This is the lowest of a serving robot's trays. It carries 10 kg of dishes, including two bowls 150 mm across side by side, on a loose mat, 2 mm thick at its edge, and a guest may lean on the rim at either side with 200 N. It rests on a steel channel: two upright edges, 244 mm long, with outer faces 65 mm to each side of the middle, and between them a web whose upper face lies 19.7 mm lower. The web has M4 nuts at 45 mm to each side and 80 mm fore and aft of the middle. Pillars leave 280 mm fore and aft; sideways there is room to 200 mm from the middle. The top may lie at most 25 mm above the channel's edges. It is wiped many times a day, and 3,000 are made a year.

The tray is 356 × 260 mm, so that two bowls fit, and 19 mm high. ABS wipes clean, and one moulding combines deck, rim and ribs.

The lean decides the underside. The rim overhangs the channel by 113 mm, and a hand on its crest presses 110 mm out, which gives 200 × 110 = 22,000 N mm. Thirteen cross ribs, 1.8 mm thick and 14 mm deep, stand 20 mm apart under the 3 mm deck. Each rib with its strip of deck has a section modulus of about 134 mm³. If only six share the load, the stress is 27 MPa, below ABS's yield near 40. The ribs rise 6 mm toward the rim, where the moment fades.

Four wells reach down to the web, so the screws clamp ABS on steel and their heads lie sunk under the mat. In a lean the far pair hold with about 100 N each. The deck lies 2 mm below the rim, which keeps the mat in place.

CAD program (CadQuery, mm):

```python
"""Low tray."""

import cadquery as cq

WALL = 3  # mouldings
RIB = 1.8
DRAFT = 1
SHEET = 2.28
CLEAR = {3: 3.4, 4: 4.5, 5: 5.5, 6: 6.6, 8: 9}  # ISO 273 medium clearance holes
FAR = 300  # beyond the tray on every side
SIDES = (1, -1)


def corners(pitch_x, pitch_y):
    return [(sx * pitch_x / 2, sy * pitch_y / 2) for sx in SIDES for sy in SIDES]


LOW_TRAY_W = 356
LOW_TRAY_L = 260
LOW_TRAY_H = 19
LOW_TRAY_SUNK = 2
TRAY_RIB_PITCH, TRAY_BELLY, BELLY_X = 20, 6, 68  # over the channel the ribs reach below the rim
LOW_TRAY_SCREWS = (90, 160)
CARRIER_H = 22


def square_outline(inset=0):
    return (
        cq.Sketch()
        .rect(LOW_TRAY_W - 2 * inset, LOW_TRAY_L - 2 * inset)
        .vertices()
        .fillet(14 - inset)
    )


outline = square_outline
width = LOW_TRAY_W
height = LOW_TRAY_H
sunk = LOW_TRAY_SUNK
ribs = 13
screws = LOW_TRAY_SCREWS

under, web = height - sunk - WALL, SHEET - CARRIER_H
rim = cq.Plane(origin=(0, 0, TRAY_BELLY))

rib = (
    cq.Workplane("YZ")
    .polyline([(-RIB / 2, 0), (RIB / 2, 0), (RIB / 2 + 0.2, under), (-RIB / 2 - 0.2, under)])
    .close()
    .extrude(FAR, both=True)
)
belly = (
    cq.Workplane("XZ")
    .polyline([
        (-BELLY_X, 0), (BELLY_X, 0), (width / 2, TRAY_BELLY),
        (width / 2, under), (-width / 2, under), (-width / 2, TRAY_BELLY),
    ])
    .close()
    .extrude(FAR, both=True)
)
inside = (
    cq.Workplane(cq.Plane(origin=(0, 0, under), xDir=(1, 0, 0), normal=(0, 0, -1)))
    .placeSketch(outline(WALL / 2))
    .extrude(under, taper=DRAFT)
)
ribbing = (
    cq.Workplane("XY")
    .rarray(1, TRAY_RIB_PITCH, 1, ribs)
    .eachpoint(rib.val(), True)
    .intersect(belly)
    .intersect(inside)
)

part = (
    cq.Workplane(rim)
    .placeSketch(outline())
    .extrude(height - TRAY_BELLY, taper=DRAFT)
    .faces(">Z")
    .edges()
    .fillet(2)
)
recess = (
    cq.Workplane("XY", origin=(0, 0, height - sunk))
    .placeSketch(outline(WALL + 1))
    .extrude(sunk, taper=-10)
)
cavity = cq.Workplane(rim).placeSketch(outline(WALL)).extrude(under - TRAY_BELLY, taper=DRAFT)
part = part.cut(recess).cut(cavity).union(ribbing)

posts = cq.Workplane("XY", origin=(0, 0, web)).pushPoints(corners(*screws))
bosses = posts.eachpoint(cq.Solid.makeCone(6.7, 7.2, under - web), True)
holes = posts.circle(CLEAR[4] / 2).extrude(height - web)
wells = posts.eachpoint(
    cq.Solid.makeCone(4.5, 5, height - web, pnt=cq.Vector(0, 0, WALL)), True
)
part = part.union(bosses).cut(holes).cut(wells)

result = part
```
